- Hidden plate that ties a tubular latch's case to the visible faceplate on the door's edge.
- Datum: centre of the faceplate's back, z into the door, x across the door, y up.
- Faceplate: 57 x 25 mm, lying flat at z 0. Two collars, 6.4 mm outside, at y +20 and -20, get flared at z 1.
- Case: 15 x 20 mm outside, its front edge at z 1.6. Four tabs, 3 x 1 mm, at x +2.9 and -2.9, y +9.5 and -9.5, run forward. Their ends are staked to heads 4.2 mm wide, between z 0.1 and 0.6.
- Bolt: 11 x 15.5 mm, sliding through the middle.
- Door: 25 mm bore behind.
- Load: spring forces below 10 N, and the bolt rubbing sideways as the door is pulled.
- Damp rooms; 50,000 a year.

The staked heads need room, yet the faceplate must lie flat. So the plate's middle is dished 0.6 mm toward the case: the heads sit in the hollow and the case bears on its back.

Soft DC01 steel, 1 mm thick, takes the dish without cracking. One die pierces, forms and blanks it, and zinc plating follows. The outline is 54 x 24 mm, hidden behind the faceplate all round. The dish has 45 degree flanks and measures 18 x 23 mm at its top. At its foot it is 25.4 mm across the corners, so it presses 0.2 mm into the bore's wooden edge.

The bolt's window is 11.4 x 15.9 mm, 0.2 mm clear a side. The tab slots are 3.1 x 1.1 mm, which leaves a 1 mm web to the window, one sheet thickness and the least a punch should leave. Two 6.5 mm holes take the faceplate's collars.

CAD program (FreeCAD, mm):

```python
"""Latch plate."""

import FreeCAD as App
import Part
from FreeCAD import Vector

PLAY = 0.1  # half of it a side round tabs and collars, twice it a side round the bolt
FACE_T = 1.2
FACE_PITCH = 40
FACE_HOLE = 5.2
EYELET_D = FACE_HOLE + FACE_T
BACK_L, BACK_W, BACK_EDGE = 54, 24, 1
SHEET = 1
CORNER = 0.5
DISH_L, DISH_W, DISH_R, DISH_H = 23, 18, 6.5, 0.6  # room for the staked heads
CASE_H = 20
STAKE_Y = 2.9
STAKE_W = 3
BOLT_H = 15.5
BOLT_W = 11
WINDOW = (BOLT_W + 4 * PLAY, BOLT_H + 4 * PLAY, CORNER)


def centred_box(width, length, height, x=0, y=0):
    return Part.makeBox(width, length, height, Vector(x - width / 2, y - length / 2, 0))


def rounded_box(width, length, radius, height):
    box = centred_box(width, length, height)
    upright = [e for e in box.Edges if abs(e.Vertexes[0].Z - e.Vertexes[-1].Z) > height / 2]
    return box.makeFillet(radius, upright)


# straight for the thickness of the sheet, then sloping in at 45 degrees
dish = rounded_box(DISH_W + 2 * DISH_H, DISH_L + 2 * DISH_H, DISH_R + DISH_H, SHEET + DISH_H)
dish_top = max(dish.Faces, key=lambda f: f.CenterOfMass.z)
dish = dish.makeChamfer(DISH_H, dish_top.Edges)

openings = [rounded_box(*WINDOW, SHEET + DISH_H)]
for x in (-STAKE_Y, STAKE_Y):
    for y in (-(CASE_H - SHEET) / 2, (CASE_H - SHEET) / 2):
        openings.append(centred_box(STAKE_W + PLAY, SHEET + PLAY, SHEET + DISH_H, x, y))
for y in (-FACE_PITCH / 2, FACE_PITCH / 2):
    openings.append(Part.makeCylinder((EYELET_D + PLAY) / 2, SHEET + DISH_H, Vector(0, y, 0)))

plate = rounded_box(BACK_W, BACK_L, BACK_EDGE, SHEET)
plate = plate.fuse(dish)
plate = plate.cut(dish.translated(Vector(0, 0, -SHEET)))
plate = plate.cut(openings).removeSplitter()

result = plate
Part.show(result)
```
